- Connects one end of a row of AA cells in a toy to a soldered lead. Two a toy, one at the plus end and one at the minus end: 200,000 a year.
- Measure up from the tray's floor, and sideways from the cell's axis, which lies 7.15 mm up.
- It drops in from above, between a flat pad and two lips 0.35 mm in front of it. The lips start 3.5 mm to either side; posts behind them leave 6.5 mm.
- A barb 11.65 mm up snaps over it.
- The lips' fronts stand 1.5 mm off the pad. A plus pip, 1 mm high at least, must still touch.
- At the minus end a nickel-plated coil is soldered on, flat on the plate about the cell's axis. It is 4.8 mm across, of 0.5 mm wire, so its bore is 3.8 mm.
- A slot goes down from the barb through the pad and the 1.6 mm floor. It is 2.7 mm wide at the barb and widens to 4 mm at the floor's top; the lead is soldered below.
- Up to 1.5 A.

The 0.35 mm slot behind the lips calls for 0.3 mm strip. I stamp it from stainless spring steel, which stays flat under the cells, and nickel plate it so that coil and lead can be soldered.

The plate is 12.6 mm wide, so the lips hold it over 2.8 mm on each side, and 11.4 mm high, which leaves 0.25 mm under the barb for it to snap home.

A flat plate would lie 1.2 mm behind the lips' fronts, out of reach of a 1 mm pip. So a button 0.35 mm high is pressed out on the cell's axis. It lies 0.85 mm behind the lips, and the shortest pip touches it with 0.15 mm to spare, while the flat end of a reversed cell stops at the lips.

A tag 2.6 mm wide runs down through the slot to 4.6 mm below the floor's top, with a 1.2 mm hole for the lead. The same stamping serves both ends, so the button must also fit inside the coil, whose bore is only 3.8 mm. On a button 4 mm across its top and 4.7 mm at its foot, the coil would perch on the edge, 0.3 mm off the plate. So I make the button 2.8 mm across its top and 3.5 mm at its foot; the coil drops over it with 0.15 mm to spare all round.

CAD program (OpenSCAD, mm):

```openscad
// End contact, lying flat: x runs sideways from the cell's axis, y up from the tray's floor, z from the pad toward the cell.
//
// TUB_TOP, TRAY_FLOOR and TAG_Z are heights in the toy.

$fn = 96;

WALL = 1.6;
TUB_TOP = 75;
CELL_D = 14.3;
TRAY_FLOOR = TUB_TOP + WALL;
STRIP = 0.3;
CONTACT_H = 11.4;
CONTACT_EDGE = 6.3;
BUTTON_D = 2.8;  // the button's foot, 0.7 wider than its top, fits in the coil's 3.8 bore
BUTTON_H = 0.35;
TAG_W = 2.6;
TAG_Z = 72;
LEAD_HOLE = 1.2;
LEAD_HOLE_UP = 1.4;

CORNER_R = 1;
TAG_R = 0.5;
TAG_END = TAG_Z - TRAY_FLOOR;
TAG_HOLE = [0, TAG_END + LEAD_HOLE_UP];
eps = 0.01;

// A rectangle centred on x, from y0 to y1, with round corners.
module rounded(w, y0, y1, r) {
    offset(r = r) offset(delta = -r)
        translate([-w / 2, y0]) square([w, y1 - y0]);
}

// An end contact has a tag for its lead.
module contact_flat() {
    rounded(2 * CONTACT_EDGE, 0, CONTACT_H, CORNER_R);
    // the tag's upper end lies within the plate
    rounded(TAG_W, TAG_END, 2 * CORNER_R, TAG_R);
}

// The button's 45 degree cone, with its foot at z and reaching eps below it.
module button(z) {
    translate([0, CELL_D / 2, z - eps])
        cylinder(h = BUTTON_H + eps, r1 = BUTTON_D / 2 + BUTTON_H + eps, r2 = BUTTON_D / 2);
}

module contact() {
    difference() {
        union() {
            linear_extrude(STRIP) contact_flat();
            button(STRIP);
        }
        button(0);
    }
}

difference() {
    contact();
    translate([TAG_HOLE[0], TAG_HOLE[1], -eps])
        cylinder(h = STRIP + 2 * eps, d = LEAD_HOLE);
}
```
